- Passes a finger's push from a toy's underside to a switch inside.
- Heights are from the floor the toy stands on, all on the button's axis.
- The belly's face is at 5.3 mm, with a dish 8 mm across for the fingertip. The button must not stand out below the belly.
- A sleeve leads up from the dish and ends at 11 mm. Its bore is about 6.0 mm at the dish and 5.9 mm at the top.
- The switch's plunger, 3.5 mm across, hangs down to 21.4 mm. It needs 3.2 N and moves 0.25 mm.
- It is fitted from inside, before the switch, and must never fall out.
- Worst push: 30 N.
- Dust and sticky fingers; 100,000 a year.

The switch sits 16 mm above the belly, so this is a push rod with a fingertip face. ABS is stiff enough and can be moulded in the belly's colour.

The face is at 5.5 mm, 0.2 mm inside the belly, so the floor cannot press it. The lower part is 5.6 mm across under the flange and tapers to 5.4 mm near the face. It runs in the sleeve with about 0.14 mm all round at the top and 0.3 mm at the dish. A 7.6 mm flange rests on the sleeve's end and keeps the button in.

The stem ends at 21.0 mm. That leaves 0.4 mm before the plunger, so moulding scatter cannot hold the switch down. Full travel is 0.65 mm.

A solid rod this thick would sink in moulding, so it is hollow from the top, with walls of 1.1 to 1.6 mm and a 1.6 mm floor under the finger. The stem's rim still meets the plunger on a ring of about 4.3 mm²; at 30 N that is 7 MPa, which ABS takes easily.

The part in build123d (millimetres):

```python
"""Button. On/off button, sunk in a dish in the belly"""

from build123d import *

BELLY = 5.3
BUTTON_D = 5.6
BUTTON_SEAT = 11
BUTTON_GAP = 0.4
BOARD_Z = 26.4
SWITCH_HIGH = 5

top, face = BOARD_Z - SWITCH_HIGH - BUTTON_GAP, BELLY + 0.2
with BuildPart() as button:
    with BuildSketch(Plane.XZ):
        Polygon((0, face), (BUTTON_D / 2 - 0.5, face), (BUTTON_D / 2 - 0.1, face + 0.4), (BUTTON_D / 2, BUTTON_SEAT), (BUTTON_D / 2 + 1, BUTTON_SEAT),
                (BUTTON_D / 2 + 1, BUTTON_SEAT + 1.2), (2.5, BUTTON_SEAT + 1.2), (2.4, top), (1.3, top), (1.13, face + 1.6), (0, face + 1.6), align=None)
    revolve(axis=Axis.Z)

result = button.part
```
